A serving robot needs a tray for 10 kg of dishes, with room for two bowls of 190 mm side by side. It rests on four rubber feet, 360 mm apart across and 168 mm apart from front to back; their middle is the datum. Two thumb screws from below hold it down, 120 mm to each side. Under it, a cup or boss of 32 mm diameter is bonded at each of these six points and needs a flat surface. The robot's chest is 135 mm behind the datum, and upright touch plates stand 243 mm to each side. Staff lift the tray off after every shift to wash it; spilt soup must stay in it.

Soup calls for a seamless dish, and washing for a surface without paint to chip. I vacuum form it from white 3.5 mm ABS sheet, which ends about 3 mm thick, and leave it bare.

The floor is flat over about 422 × 218 mm. That holds two bowls with room to spare, and underneath it leaves the outermost cups on flat material, with about 2 mm over at the rear.

The well is 29 mm deep. Its walls lean out by 16 degrees, so the tray comes off its tool easily, and a 7 mm radius at the floor leaves no corner for food. Around the well a flat rim stiffens the edge and gives the fingers a hold. The outline is 476 × 272 mm with 24 mm corners. It sits 7 mm forward of the feet's middle, which leaves about 6 mm to the chest and 5 mm to each touch plate.

The part in FreeCAD (millimetres):

```python
"""Tray. The origin is the middle of its outline, level with the rim's top. The robot faces -y, so the middle of the four feet lies at y = 7."""

import math
import FreeCAD as App
import Part
from FreeCAD import Vector

WALL = 3
TRAY = (476, 272, 24)
TRAY_H = 32
TRAY_WELL, TRAY_SLOPE, TRAY_FLOOR_R, TRAY_LIP_R, TRAY_MARGIN = (450, 246, 17), 16, 7, 5, 16


def rounded_rectangle(length, width, radius, z):
    """A wire around the z axis, at height z."""
    x, y = length / 2 - radius, width / 2 - radius
    centres = [Vector(x, y, z), Vector(-x, y, z), Vector(-x, -y, z), Vector(x, -y, z)]
    arcs = [Part.makeCircle(radius, c, Vector(0, 0, 1), 90 * i, 90 * i + 90) for i, c in enumerate(centres)]
    edges = []
    for arc, following in zip(arcs, arcs[1:] + arcs[:1]):
        start = arc.valueAt(arc.LastParameter)
        end = following.valueAt(following.FirstParameter)
        edges += [arc, Part.makeLine(start, end)]
    return Part.Wire(edges)


def tray_body(wall):
    """The tray's inside (wall 0) or outside, hanging under a slab. The rim's top lies on z = 0."""
    grow = wall * math.tan(math.radians(45 - TRAY_SLOPE / 2))
    depth = TRAY_H - WALL
    shrunk = grow - depth * math.tan(math.radians(TRAY_SLOPE))
    floor_z = -wall - depth
    bottom, top = [
        rounded_rectangle(TRAY_WELL[0] + 2 * g, TRAY_WELL[1] + 2 * g, TRAY_WELL[2] + g, z)
        for g, z in ((shrunk, floor_z), (grow, -wall))
    ]
    body = Part.makeLoft([bottom, top], True, True)
    floor_edges = [e for e in body.Edges if abs(e.CenterOfMass.z - floor_z) < 0.01]
    body = body.makeFillet(TRAY_FLOOR_R + wall, floor_edges)

    length, width = TRAY[0] + 2 * TRAY_MARGIN, TRAY[1] + 2 * TRAY_MARGIN
    slab = Part.makeBox(length, width, 20, Vector(-length / 2, -width / 2, -wall))
    body = body.fuse(slab).removeSplitter()
    # the well's mouth, without the slab's own outline
    lip_edges = [
        e for e in body.Edges
        if abs(e.CenterOfMass.z + wall) < 0.01
        and e.BoundBox.XMax < TRAY[0] / 2
        and e.BoundBox.YMax < TRAY[1] / 2
    ]
    return body.makeFillet(TRAY_LIP_R - wall, lip_edges)


outer, inner = tray_body(WALL), tray_body(0)
tray = Part.Face(rounded_rectangle(*TRAY, 0)).extrude(Vector(0, 0, -TRAY_H - 1))
tray = tray.common(outer).cut(inner).removeSplitter()

result = tray
Part.show(result)
```
